This piece ties the tops of two rack posts together, at the front and again at the rear: two a rack, 4,000 a year.

Measure from the rack's centreline and the post tops. The posts' front faces lie in one plane and reach from 248 to 298 each side. At 248 each face turns back in a step 8.8 deep, and the bracket must stop the posts from closing in there. Paint adds up to 0.1 on each surface. An M8 nut sits behind each post face, 283 out and 13.5 down; the next one, 48.5 down, belongs to another joint. Under the bolt's head a toothed washer, 15 across, bonds the bracket to earth, and needs bare steel to sit on.

Gear and the posts' rails fill the space between the posts up to 37 below the tops, so keep above that. It must not rest on the post tops. The load is people leaning on the frame, about 200 N sideways. Indoor use, handled by the buyer.

A flat strip across 600 would bend easily, so the bracket is a channel in 2 mm DC01: a 38 face with a 25 flange on top and a 15 return below. The flange passes 2 above the post tops, and the return stays 3 clear of the rails.

The return also sets the width. It ends 247.8 from the centre, as a shoulder beside each post's step, with 0.2 for the two coats. Beyond it only the face and top flange run on, over the post, with one 9 hole for the M8 bolt.

Where the return stops, a 2 wide relief reaches 1 past the bend, so that the fold does not tear the face. The free corners are rounded, 6 below and 3 on the flange, because the buyer handles them.

With two holes and a simple outline, laser cutting and two bends need no tooling. Powder coat finishes it, but for a 17 circle round each hole on the outer face, which is masked so that the toothed washer sits on bare steel.

The model, in FreeCAD:

```python
"""Top bracket. Origin at the middle of the face's lower outer edge."""

import math

import FreeCAD as App
import Part
from FreeCAD import Vector

WIDTH = 600
HEIGHT = 577
T, R = 2, 2  # sheet, and its inside bend radius
BEND = R + T  # from an outer face to the start of the flat
RELIEF, RELIEF_PAST = 2, 1  # slot where a flange ends: its width, and its reach past the bend
CORNER_R = 3
CASTOR_H, PLATE_T = 67, 3
BASE_Z = CASTOR_H + PLATE_T  # posts and base brackets stand on the castor plates
POST_X = WIDTH / 2 - T
M8_HOLE = 9
BEAM_Z = (38, 472)  # middles, above the post's foot
BOLT_ROWS = 35
TAB_BOLT_X = 13
POST_FACE = 50
BOLT_X = T + TAB_BOLT_X
BOLT_Z = [z + s * BOLT_ROWS / 2 for z in BEAM_Z for s in (-1, 1)]
SHOULDER_PLAY = 0.2  # two coats: the posts' steps bear on the brackets' shoulders, which set the rails' width
SPAN = 2 * (POST_X - POST_FACE - SHOULDER_PLAY)  # from shoulder to shoulder
TOP_H, TOP_FLANGE, TOP_RETURN, TOP_EAR_R = 38, 25, 15, 6
TOP_BOLT_Z = BASE_Z + BOLT_Z[-1] - HEIGHT + TOP_H

# middles of the bends' outer and inner arcs, from the outer faces
OUTER_MID = BEND - BEND * math.sqrt(0.5)
INNER_MID = BEND - R * math.sqrt(0.5)


def line(a, b):
    return Part.LineSegment(Vector(0, *a), Vector(0, *b)).toShape()


def arc(a, b, c):
    return Part.Arc(Vector(0, *a), Vector(0, *b), Vector(0, *c)).toShape()


# half of the folded sheet: return, face and flange
profile = Part.Wire([
    line((TOP_RETURN, 0), (BEND, 0)),
    arc((BEND, 0), (OUTER_MID, OUTER_MID), (0, BEND)),
    line((0, BEND), (0, TOP_H - BEND)),
    arc((0, TOP_H - BEND), (OUTER_MID, TOP_H - OUTER_MID), (BEND, TOP_H)),
    line((BEND, TOP_H), (TOP_FLANGE, TOP_H)),
    line((TOP_FLANGE, TOP_H), (TOP_FLANGE, TOP_H - T)),
    line((TOP_FLANGE, TOP_H - T), (BEND, TOP_H - T)),
    arc((BEND, TOP_H - T), (INNER_MID, TOP_H - INNER_MID), (T, TOP_H - BEND)),
    line((T, TOP_H - BEND), (T, BEND)),
    arc((T, BEND), (INNER_MID, INNER_MID), (BEND, T)),
    line((BEND, T), (TOP_RETURN, T)),
    line((TOP_RETURN, T), (TOP_RETURN, 0)),
])
bracket = Part.Face(profile).extrude(Vector(WIDTH / 2, 0, 0))

# the return ends in a shoulder for the post
shoulder = Part.makeBox(WIDTH, TOP_RETURN, BEND + RELIEF_PAST, Vector(SPAN / 2, 0, 0))

ear = Part.makeBox(
    (WIDTH - SPAN) / 2 - RELIEF, T, TOP_H / 2, Vector(SPAN / 2 + RELIEF, 0, 0)
)
ear_corner = [
    e for e in ear.Edges
    if all(v.X > WIDTH / 2 - 0.001 and v.Z < 0.001 for v in e.Vertexes)
]
ear = ear.makeFillet(TOP_EAR_R, ear_corner)

bolt_hole = Part.makeCylinder(
    M8_HOLE / 2, T, Vector(POST_X - BOLT_X, 0, TOP_BOLT_Z), Vector(0, 1, 0)
)

half = bracket.cut(shoulder).fuse(ear).cut(bolt_hole).removeSplitter()
flange_corner = [
    e for e in half.Edges
    if all(v.X > WIDTH / 2 - 0.001 and v.Y > TOP_FLANGE - 0.001 for v in e.Vertexes)
]
half = half.makeFillet(CORNER_R, flange_corner)

result = half.fuse(half.mirror(Vector(0, 0, 0), Vector(1, 0, 0))).removeSplitter()
Part.show(result)
```
